This is the outer side wall of an overhead chip duct that works under 3 kPa of suction, carries wood chips, and is built 30 times a year. The wall closes the 316 mm between the floor and the roof, whose outer edges run straight for 950 mm from the wide end and then draw in by 230 mm over the next 600 mm. A branch with a bore of 156 mm and an outside diameter of 160 mm joins it 320 mm from the wide end, at mid-height, and chips must find no ledge there.

Suction and chips ask for a smooth, airtight wall that doesn't drum. I cut it by laser from 2 mm DC01 sheet, which folds and welds well, and make both runs in one piece. A single bend of 21 degrees then replaces an upright seam in the chips' way.

The bend has an inside radius of 2 mm. The sheet is 316 mm high, so it stands between floor and roof and is welded along both edges.

At 3 kPa, a strip held at both edges sees 0.003 x 316² / (2 x 2²) = 37 N/mm² and bows about 0.5 mm. It needs no ribs, which would only catch chips.

The hole is 156 mm, the bore of the branch and not its outside. The branch's end therefore butts against the sheet, and its inside runs on without a step.

The part in CadQuery (millimetres):

```python
"""Duct flank, drawn in the coordinates of the carriage that bears the duct: its wide end is at y = -230, its lower edge at z = 2662, and its outer face at x = 500 up to the bend."""

import math

import cadquery as cq

DUST_Y = (-90, 270)
DUCT_X, DUCT_Y, DUCT_Z, DUCT_T = (200, 500), (-230, 1320), (2660, 2980), 2
DUCT_TAPER = 720
DUCT_TIP = 70
TRUNK_D = 160


def mid(pair):
    return (pair[0] + pair[1]) / 2


def span(pair):
    return pair[1] - pair[0]


DUCT_INSIDE = (DUCT_Z[0] + DUCT_T, DUCT_Z[1] - DUCT_T)
DUCT_FLANK = [(DUCT_X[1], DUCT_Y[0]), (DUCT_X[1], DUCT_TAPER), (DUCT_X[0] + DUCT_TIP, DUCT_Y[1])]

start, bend, tip = DUCT_FLANK
angle = math.atan2(bend[0] - tip[0], tip[1] - bend[1])
back = [
    (start[0] - DUCT_T, start[1]),
    (bend[0] - DUCT_T, bend[1] - DUCT_T * math.tan(angle / 2)),
    (tip[0] - DUCT_T * math.cos(angle), tip[1] - DUCT_T * math.sin(angle)),
]

flank = (
    cq.Workplane("XY", origin=(0, 0, DUCT_INSIDE[0]))
    .polyline(DUCT_FLANK + back[::-1])
    .close()
    .extrude(span(DUCT_INSIDE))
)

# Sheet bent at an inner radius of its thickness
flank = (
    flank.edges("|Z")
    .edges(cq.selectors.NearestToPointSelector((*bend, mid(DUCT_Z))))
    .fillet(2 * DUCT_T)
)
flank = (
    flank.edges("|Z")
    .edges(cq.selectors.NearestToPointSelector((*back[1], mid(DUCT_Z))))
    .fillet(DUCT_T)
)

trunk_hole = (
    cq.Workplane("YZ", origin=(DUCT_X[1], mid(DUST_Y), mid(DUCT_Z)))
    .circle((TRUNK_D - 4) / 2)
    .extrude(-DUCT_T)
)

result = flank.cut(trunk_hole)
```
